This part is the round wall of a short vacuum spool on a wafer furnace. Measure from the point where the spool's axis meets the exhaust port's axis.

Two end rings close the spool. Each has a socket 217.6 mm across, with its floor 41 mm from the port's axis. The upper ring's bore is 211 mm, and the wall should run flush with it. A port tube, 76.1 mm outside, enters radially and needs 0.2 mm of play all round.

The door presses the spool endwise with 4.2 kN while the atmosphere bears on the outside; we want a factor of 3 against collapse. The port adds 650 N inwards and 200 N across its end, 273 mm from the spool's axis. Inside are silane, phosphine and hydrogen at up to 150 °C. All joints must be leak tight. Quantity: 60 a year.

A rolled shell suits 60 a year: 3 mm 304L sheet is laser cut, rolled, seam welded, rounded on a plug and trimmed to 82 mm. Its inside is 211 mm, flush with the upper ring, and its outside is 217 mm. That gives 0.6 mm of play in the sockets, and 1 mm chamfers on the outer ends lead it in.

Even as a long, unsupported tube the plain shell buckles at about 11 times atmosphere; with its opening, that needs testing. At the middle of the port opening the endwise load gives 4,200/1,780 = 2.4 MPa on average. The port's own loads peak at the edge of the opening, which is also to be tested.

The 76.5 mm opening is the weak feature, because it leaves strips only 1.75 to 2.75 mm high. It is therefore bored after both rings are welded on; until then the shell is a whole hoop. The lengthwise seam, with a 0.2 mm root gap, lies 150 degrees round from the port, well clear of the opening.

CAD program (OpenSCAD, mm):

```openscad
// Barrel. Rolled shell, centred on the port's axis.

$fn = 360;

HEIGHT = 95; // seal face to seal face
BORE = 211;
LEAD = 1; // lead-in on the barrel's ends and on the mouths of its sockets
BARREL_WALL = 3;
BARREL_D = BORE + 2 * BARREL_WALL;
LEDGE = 6.5; // each seal face to the barrel's end
BARREL_L = HEIGHT - 2 * LEDGE;
SEAM_ANGLE = 150;
SEAM_GAP = 0.2; // root gap of the lengthwise TIG weld
TUBE_D = 76.1;
SEAT_D = TUBE_D + 0.4; // the tube's seat; it is wider than the 68 mm gap between the end rings, so it cuts into both and they guide the tube too

eps = 0.01;
gap = SEAM_GAP / (BORE / 2) * 180 / PI;

module wall() {
    polygon([
        [BORE / 2, -BARREL_L / 2],
        [BARREL_D / 2 - LEAD, -BARREL_L / 2],
        [BARREL_D / 2, -BARREL_L / 2 + LEAD],
        [BARREL_D / 2, BARREL_L / 2 - LEAD],
        [BARREL_D / 2 - LEAD, BARREL_L / 2],
        [BORE / 2, BARREL_L / 2]
    ]);
}

module barrel() {
    difference() {
        rotate([0, 0, SEAM_ANGLE + gap / 2])
            rotate_extrude(angle = 360 - gap)
                wall();
        rotate([90, 0, 90])
            cylinder(d = SEAT_D, h = BARREL_D / 2 + eps);
    }
}

barrel();
```
